- Backs up a thin plastic skin where a rod aerial is screwed through it, under the tail of an unmanned helicopter.
- Skin: ASA, 1.5 or 1.8 mm thick, flat at this place. The 1.8 mm panel ends 33 mm behind the aerial's middle; after a gap of 1 mm the 1.5 mm panel begins. Either panel must come off alone.
- Aerial: 395 mm long, 220 g, with a 34 mm foot outside and an M12 stud that reaches 14 mm in from the skin's outer face.
- The nut inside is 18 mm across flats and 6 mm high.
- Load: about 1.5 N m of bending at the foot, from 3.5 g sideways, plus vibration.
- The part must stay in place while the nut is off.
- 60 a year.

Without a backing, the nut would press on about 160 mm² of plastic, which creeps under a steady load. The disc widens that by about its own thickness all round, to some 240 mm²; beyond that, so thin a sheet bends away. So the nut is tightened gently, to 1.2 N m. That clamps with about 500 N, or 2 N/mm² on the ASA, while 1.5 N m over the foot's radius of 17 mm asks for only 90 N. Thread locker keeps the nut from shaking loose; it must stay off the ASA, which it can crack. Bonded over its whole face, the disc also carries the aerial's bending out into the skin.

The stud limits the thickness. Skin and nut take up to 7.8 of its 14 mm. A sheet of 1.21 mm brings that to 9, so the nut still gets its full thread.

5052-H32 doesn't rust and is stiff enough at this size. The disc is laser-cut with a 12.5 mm hole for the stud and then tumbled, which takes off the sharp edge that would otherwise notch the ASA. It is flat and round, so it can be bonded either way up and at any angle.

The disc is 62 mm across, for both places, and so stops 2 mm short of the 1.8 mm panel's edge. At 70 mm it would stand 2 mm past that edge and hook 1 mm over the next panel, so that the 1.8 mm panel couldn't drop off alone.

The model, in build123d:

```python
"""Aerial plate."""

from collections import namedtuple
from build123d import *

AFT, FORE, RIGHT, LEFT, UP, DOWN = (Vector(v) for v in ((1, 0, 0), (-1, 0, 0), (0, 1, 0), (0, -1, 0), (0, 0, 1), (0, 0, -1)))
Sheet = namedtuple("Sheet", "thickness radius web flanges", defaults=[()])


def outline(corners, holes=()):
    """A face within corners (x, y) or (x, y, radius), less round holes (x, y, d)."""
    area = sum(a[0] * b[1] - a[1] * b[0] for a, b in zip(corners, [*corners[1:], corners[0]]))
    with BuildSketch() as sketch:
        Polygon(*[c[:2] for c in corners][::1 if area > 0 else -1], align=None)
        for x, y, *radius in corners:
            if radius:
                fillet(sketch.vertices().sort_by_distance((x, y, 0))[0], radius[0])
        for x, y, d in holes:
            with Locations((x, y)):
                Circle(d / 2, mode=Mode.SUBTRACT)
    return sketch.sketch.face()


def oblong(x0, x1, y0, y1, *radius):
    return [(x0, y0, *radius), (x1, y0, *radius), (x1, y1, *radius), (x0, y1, *radius)]


def slab(face, z0, z1, plane=Plane.XY, mode=Mode.ADD):
    extrude(plane.offset(z0) * face, z1 - z0, dir=plane.z_dir, mode=mode)


FORMER = 1.21


def backing_plate(d, hole):
    with BuildSketch() as web:
        Circle(d / 2)
        Circle(hole / 2, mode=Mode.SUBTRACT)
    return Sheet(FORMER, 0, web.face())


def aerial_plate():
    return backing_plate(62, 12.5)  # ends 2 short of the panel's edge, so that the panel comes off alone


sheet = aerial_plate()

t, r = sheet.thickness, sheet.radius
with BuildPart() as part:
    slab(sheet.web, 0, t)
    for start, end, legs, holes, wing in sheet.flanges:
        edge = Vector(end) - Vector(start)
        place = Plane(Vector(start), x_dir=edge.cross(UP), z_dir=UP).location
        for k, (angle, length) in enumerate(legs):
            centre = t + r if angle > 0 else -r
            cut = Face(Wire.make_polygon([(0, 0, 0), (0, edge.length, 0), (0, edge.length, t), (0, 0, t)]))
            bend = place * Solid.revolve(cut, abs(angle), Axis((0, 0, centre), (0, -angle, 0)))
            place = place * Pos(0, 0, centre) * Rot(0, -angle, 0) * Pos(0, 0, -centre)
            leg = outline(oblong(0, length, -wing, edge.length + wing), [(u, v, d) for v, u, d in holes if k == len(legs) - 1])
            add([bend, place * Solid.extrude(leg, UP * t)])
            place = place * Pos(length, 0, 0)

result = part.part
```
